- Job: hold up the thin plastic top of a medical cart where people lean on it.
- Load: a hand pressing with 200 N, at worst mid-span.
- It stands in a 4 mm deck of mild steel, in two holes of 16.3 mm, 524 mm apart across the cart, and is never taken out.
- Heights are from the deck's underside. In the rear position the cover's underside is 228 mm up; in the front position it is 192 mm up and slopes 19°. One part should serve both, stopping about 2 mm short of the cover.
- Below the deck, 40 mm is free at the front holes.
- A drawer housing between the legs reaches 234 mm from the cart's middle; side plates stand at 292 mm.
- Indoors, hidden under the cover.
- 100 a year.

A bridge with two legs and a straight top does this, and one bent tube makes it without joints. It is S235, so it welds to the deck.

The tube is 16 x 1.5 mm. If the legs gave no help, 200 N in the middle of 524 mm would bend it with 26 N m. Its section modulus is 227 mm³, so the stress is 115 MPa, half the yield, and it sags 1.6 mm.

The height is 218 mm to the tube's axis, 226 over the top. At the rear the legs end level with the deck's underside. At the front the same hoop is pushed 36 mm through the holes before welding, so one length serves both.

The corners are bent to 40 mm on the axis, 2.5 diameters, which the thin wall takes without much flattening.

CAD program (CadQuery, mm):

```python
"""Hoop."""

import cadquery as cq

HOOP_D = 16
HOOP_WALL = 1.5
HOOP_X = 262
HOOP_R = 40
HOOP_H = 218


def bent_tube(path, d, wall):
    return cq.Workplane("XY").circle(d / 2).circle(d / 2 - wall).sweep(path)


path = (
    cq.Workplane("XZ")
    .moveTo(0, 0)
    .lineTo(0, HOOP_H - HOOP_R)
    .tangentArcPoint((HOOP_R, HOOP_H), relative=False)
    .lineTo(2 * HOOP_X - HOOP_R, HOOP_H)
    .tangentArcPoint((2 * HOOP_X, HOOP_H - HOOP_R), relative=False)
    .lineTo(2 * HOOP_X, 0)
    .wire()
)

result = bent_tube(path, HOOP_D, HOOP_WALL)
```
